A steel wire tube runs up the middle of a robot joint and carries a magnet ring that an angle sensor reads. The tube's free end must be kept central while it turns at up to 30 rpm. That end is 12.94 mm in diameter and finishes flush with the top of a fixed 1.5 mm cover plate. The plate has a 15.5 mm hole round it, and a 2.2 mm screw hole 11.95 mm from the axis. The magnet ring, 19 mm across, turns 1.5 mm below the plate. Four wires, 3.4 mm across as a bundle, come out of the tube. They must be held here by a 2.5 × 1 mm cable tie, so that the joint's twist does not reach their plugs. There is no lubrication. Make 9,000 a year.

A dry, slow bearing with a wire anchor on top suits moulded acetal, which slides on steel without grease. At 30 rpm the surface speed is only 20 mm/s.

The cup fits the 15.5 mm hole and has a 13 mm bore, so the tube has 0.06 mm of play on the diameter. Moulding alone holds such a bore only to about ±0.05 mm, which could use up nearly all of that play, so the bore is moulded undersize and reamed to 13 mm. The bore surrounds the tube's last 2.5 mm; its 0.4 mm rounded mouth and the 0.2 mm chamfer on the tube's end leave 1.9 mm that bears. The cup reaches 1 mm below the plate, 0.5 mm clear of the magnet ring. A floor lies 0.4 mm beyond the tube's end, with a 9 mm opening for the wires.

A small bridge rises beside that opening. Its closed eye, 1.4 × 3 mm, passes the 1 × 2.5 mm tie, which cannot slip off as it could from an open hook. The eye runs crosswise, so the mould needs one slide.

A flange rests on the plate. A boss 5 mm high takes one 2 mm screw from below, which stops the guide from turning with the tube.

CAD program (build123d, mm):

```python
"""Large tube guide. The bearing of the wire tube's far end, which keeps the magnet ring true to its sensor; the wires' tie goes through its closed bridge.
z = 0 is the underside of the cover plate, so the plate's top and the tube's end are at z = 1.5."""

from math import radians, tan
from build123d import *

WRIST_STEP = 94.65
SHOULDER_STEP = 136
LEAD_IN, DIAGONALS = 0.4, (45, 135, 225, 315)
SEAL_TRACK_UNDER = 0.04
PITCH = {2: 0.4, 2.5: 0.45, 3: 0.5, 4: 0.7, 5: 0.8, 6: 1, 8: 1.25}


class Large:
    name = "Large"
    r, port, step = 58, 67, SHOULDER_STEP  # barrel, end of the side port, distance to the next joint's centre
    crotch, seam, rim = 1.5, 60, 34  # blend at the crotch, edge of the seam rings, middle of the lid seat
    crown, crown_x, lid_edge, bead, bead_proud = 68, 25, 11, 4, 2.8
    gasket = (58.7, 55.2)  # radii of its edges: it lies just inside the lid's skirt, with 2.5 or more of its width on the seat
    lip, lip_r, spanner_gap = 6, 55.5, 4
    screw, coupling_r, coupling_at, coupling_length, twist = 4, 50, (30, 60, 90, 120, 150), 14, 11
    post_r, posts, tall_posts, ribs, lobe = 50, DIAGONALS, (45, 315), (35, 145, 215, 325), (67, 90, 112, 130)
    bore_r, port_bore_r, shoulder, web, sleeve, plate_r = 54.8, 54.7, -34, -27.5, 8, 54
    gear_size, gear_r, gear_length, gear_screws, gear_screw_r, gear_screw_length = 25, 55, 24, 12, 51, 30
    hat_r, hat_t, flex_r, race_r, ring_r, ring_t, ring_screw_r, ring_screw_length, sunk = 44.5, 3, 31.5, 44, 42.5, 9.5, 38.5, 20, 4.2
    hat_seal, ring_seal, cord, gland_w = 92, 68, 1.5, 2  # O-rings under the two splines
    bearing, bearing_r, bearing_w, journal_r, seal_r, seal_w, hub_r = 6805, 18.5, 7, 12.5, 16, 4, 21
    stator_r, rotor_r, stack, end_turns, rotor_seat_r = 42.5, 24.5, (-17, 1), 5, 14
    cam_top, cam_seat_r, hub_seat_r, tube_r, tube_wall, tube_end_r, tube_seal_r = -50, 11, 10, 7, 1.5, 6.5, 10
    waves, wave_strip, wave_w, snap_groove_r = 4, 0.5, 2, 12.1  # 70 N of bearing preload; snap ring WR 25
    pin_r, star_hub_r, brake_seat_r, disc_r, magnet_r, wire_way_r = 32, 16, 11, 25, 9.5, 4.5
    clip_groove_r, clip_t, clip_back, clip_lug = 10.5, 1.2, 2.8, 4.2  # DIN 471
    cones, cone_d, cone_bore, cone_t, cone_rise = 3, 34.6, 22.4, 0.5, 0.7  # nested disc springs, 350 N on two faces: the brake holds 195 Nm at the joint
    flat_x = 46  # the edge of board and end plate that the wires pass
    plugs = {"J1": (40, 1), "J2": (40, -14), "J3": (40, 15.5), "J4": (40, -24), "J5": (31.5, -17), "J9": (31, -7)}
    head_plug, sensor_plug = (3, -41), (-35, 16.5)
    arch, centre_tails, port_tails, motor_lead, head_lead, sensor_lead = 45, (53, 52), (56, 50), 80, 35, 21  # height and free lengths of the wires under the lid
    coil_r, coil_x, coiled_run = (22, 14), (56, 51), 310  # the spiral of wire in the side port, from its outer to its inner end
    motor, power_wire, motor_wire, motor_amps = "85x28, 48 V, 0.135 Nm/A, 11 A, 15 A peak", "AWG18 PTFE flex", "AWG16 PTFE", 11
    rated, peak = 112, 150  # at 11 A and 15 A, both with a quarter lost in the gear
    grams = {"wave generator": 215, "flexspline": 105, "circular spline": 175, "roller outer ring": 500, "roller inner ring": 400, "stator": 560, "rotor": 175}


class Small:
    name = "Small"
    r, port, step = 37.5, 45, WRIST_STEP
    crotch, seam, rim = 3.5, 42, 24
    crown, crown_x, lid_edge, bead, bead_proud = 56, 0, 9, 3.5, 2.2
    gasket = (37.8, 34.6)
    lip, lip_r, spanner_gap = 5.5, 35.5, 3.15
    screw, coupling_r, coupling_at, coupling_length, twist = 3, 31, (42, 74, 106, 138), 12, 13
    post_r, posts, tall_posts, ribs, lobe = 30, (60, 180, 300), (), DIAGONALS, (82, 112)
    bore_r, port_bore_r, shoulder, web, sleeve, plate_r = 34.9, 34.5, -24, -18.5, 4.5, 34
    gear_size, gear_r, gear_length, gear_screws, gear_screw_r, gear_screw_length = 14, 35, 15, 8, 32, 20
    hat_r, hat_t, flex_r, race_r, ring_r, ring_t, ring_screw_r, ring_screw_length, sunk = 27.2, 2.5, 17.8, 27, 25, 6, 22, 16, 3.2
    hat_seal, ring_seal, cord, gland_w = 57, 37, 1, 1.5
    bearing, bearing_r, bearing_w, journal_r, seal_r, seal_w, hub_r = 6802, 12, 5, 7.5, 10.5, 3, 14.5
    stator_r, rotor_r, stack, end_turns, rotor_seat_r = 25, 14, (-14.5, -0.5), 3, 8.5
    cam_top, cam_seat_r, hub_seat_r, tube_r, tube_wall, tube_end_r, tube_seal_r = -35, 6.5, 5.5, 4, 1, 3.75, 6
    waves, wave_strip, wave_w, snap_groove_r = 3, 0.3, 1.5, 7.2  # 20 N of bearing preload; snap ring WR 15
    pin_r, star_hub_r, brake_seat_r, disc_r, magnet_r, wire_way_r = 22, 11, 6, 15, 5.25, 2.5
    clip_groove_r, clip_t, clip_back, clip_lug = 5.75, 1, 1.8, 3.3  # DIN 471
    cones, cone_d, cone_bore, cone_t, cone_rise = 2, 21.8, 12.3, 0.35, 0.4  # nested disc springs, 95 N on two faces: the brake holds 33 Nm at the joint
    flat_x = 27
    plugs = {"J1": (20.5, 4), "J2": (20.5, -5), "J3": (20.5, 15), "J4": (20.5, -13), "J5": (20.5, -20)}
    head_plug, sensor_plug = (7.5, -26), (-25.5, 12)
    arch, centre_tails, port_tails, motor_lead, head_lead, sensor_lead = 40, (30, 40), (44, 36), 72, 34, 14
    coil_r, coil_x, coiled_run = (15, 11), (35, 31), 230
    motor, power_wire, motor_wire, motor_amps = "50x20, 48 V, 0.09 Nm/A, 2.1 A, 4.2 A peak", "AWG20 PTFE flex", "AWG22 PTFE", 2.1
    rated, peak = 14, 28  # at 2.1 A and 4.2 A, both with a quarter lost in the gear
    grams = {"wave generator": 50, "flexspline": 30, "circular spline": 45, "roller outer ring": 150, "roller inner ring": 130, "stator": 185, "rotor": 42}


GREASE_D = 3
PLATE_THICK = 5
BEARING_TOP = 2.3
BRAKE_SHOULDER = 5.3
FRICTION_T = 1.2
SUPPORT_T = 1.2
WASHER_T = 0.5
STAR_T = 1.5
CONE_PRESSED = 0.75
WAVE_LEFT = 0.3
STAR_Z = BRAKE_SHOULDER + FRICTION_T
CONE_Z = STAR_Z + STAR_T + FRICTION_T
COVER_T = 1.5
SENSOR_OUT = 8.5
BRIDGE_W, BRIDGE_BAR, BRIDGE_SLOT, BRIDGE_SLOT_H = 3, 1.5, 1.4, 3  # a closed eye for a 2.5 x 1 cable tie
CUP_WALL, CUP_UNDER, CUP_TOP, CUP_SCREW_AT, CUP_BOSS_D, CUP_BOSS_H = 1.25, 1, 3, 75, 4.4, 5
for j in (Large, Small):
    j.out = j.step - j.port  # to the end of the neighbour's port
    j.end = j.spanner_gap - j.out  # the housing's open end
    j.ring_face = 2 - j.out
    j.flange_face = -j.out - j.lip
    j.front = j.web - j.bearing_w  # the front bearing floats in an H7 seat, on its wave washer
    j.wave_gap = j.wave_strip + WAVE_LEFT
    j.front_floor = j.front - j.wave_gap
    j.support_z = CONE_Z + j.cones * j.cone_t + (1 - CONE_PRESSED) * j.cone_rise
    j.clip_z = j.support_z + SUPPORT_T
    j.track_r = j.journal_r - SEAL_TRACK_UNDER
    j.sensor_r = j.magnet_r + SENSOR_OUT
    j.seal = j.front_floor - j.seal_w - 0.5
    j.hub_end = j.seal - 2
    j.top = j.sleeve + PLATE_THICK
    j.rear = j.top + BEARING_TOP - j.bearing_w  # seat of the rear bearing on the shaft
    j.room_r = j.plate_r + 0.7
    j.shaft_start = j.ring_face + 4.5
    j.plate_screw_length = 2 * j.screw + 4
    j.cam_flat = j.cam_seat_r - 0.7
    j.cup_r = j.tube_end_r + CUP_WALL
    j.coupling = [side * a for side in (1, -1) for a in j.coupling_at]
    j.gear_at = [(k + 0.5) * 360 / j.gear_screws for k in range(j.gear_screws)]
    j.pockets = [a for a in range(0, 360, 360 // j.gear_screws) if a not in (60, 300)]  # the flutes take those places
    j.coupling_depth = j.coupling_length - WASHER_T - j.lip + 1.6 * PITCH[j.screw]
    j.grease_r = j.ring_seal / 2 - GREASE_D
UP, DOWN = (Align.CENTER, Align.CENTER, Align.MIN), (Align.CENTER, Align.CENTER, Align.MAX)
CUT = Mode.SUBTRACT


def slope(angle):
    return tan(radians(angle))


def around(r, angles, z=0):
    return [Rot(0, 0, a) * Pos(r, 0, z) for a in angles]


def outline(points, corner=chamfer, plane=Plane.XZ):
    """A closed sketch; a point's third number is the size of its chamfer or fillet."""
    with BuildSketch(plane) as section:
        Polygon(*[p[:2] for p in points], align=None)
        for u, v, size, kind, *_ in ((*p, corner) for p in points if len(p) > 2):
            kind(section.vertices().sort_by_distance((u, v, 0))[0], size)
    return section.sketch


def holes(places, d, depth):
    """Holes in the piece being built, down each place's z."""
    with Locations(*places):
        Cylinder(d / 2, depth, align=DOWN, mode=CUT)


def cup_screw(j, z):
    return around(j.cup_r + 4.2, [CUP_SCREW_AT], z)


def tube_guide_profile(j, bore):
    floor = COVER_T + 0.4
    return [(bore, -CUP_UNDER, LEAD_IN), (j.cup_r, -CUP_UNDER, LEAD_IN), (j.cup_r, COVER_T), (j.cup_r + 0.8, COVER_T), (j.cup_r + 0.8, CUP_TOP, 0.5), (j.wire_way_r, CUP_TOP), (j.wire_way_r, floor, 0.5), (bore, floor)]


j = Large
stock = 0

length = 2 * BRIDGE_BAR + BRIDGE_SLOT
middle = -j.wire_way_r - 0.1 - length / 2
with BuildPart() as guide:
    with BuildSketch(Plane.XY.offset(COVER_T)):
        with Locations((middle, 0)):
            RectangleRounded(length, BRIDGE_W, 0.5)
    extrude(amount=CUP_TOP - COVER_T + BRIDGE_SLOT_H + BRIDGE_BAR, taper=1)
    Cylinder(j.cup_r, CUP_TOP - 0.5, align=UP, mode=CUT)
    with Locations((middle, 0, CUP_TOP)):
        Box(BRIDGE_SLOT, 2 * BRIDGE_W, BRIDGE_SLOT_H, align=UP, mode=CUT)
    revolve(outline(tube_guide_profile(j, j.tube_end_r - stock), fillet), Axis.Z)
    with BuildSketch(Plane(cup_screw(j, COVER_T)[0])):
        Rectangle(4.2, CUP_BOSS_D - 1, align=(Align.MAX, Align.CENTER))
    extrude(amount=CUP_TOP - COVER_T)
    with Locations(*cup_screw(j, COVER_T)):
        Cone(CUP_BOSS_D / 2, CUP_BOSS_D / 2 - CUP_BOSS_H * slope(1), CUP_BOSS_H, align=UP)
    holes(cup_screw(j, COVER_T + CUP_BOSS_H), 1.6, CUP_BOSS_H)

result = guide.part
```
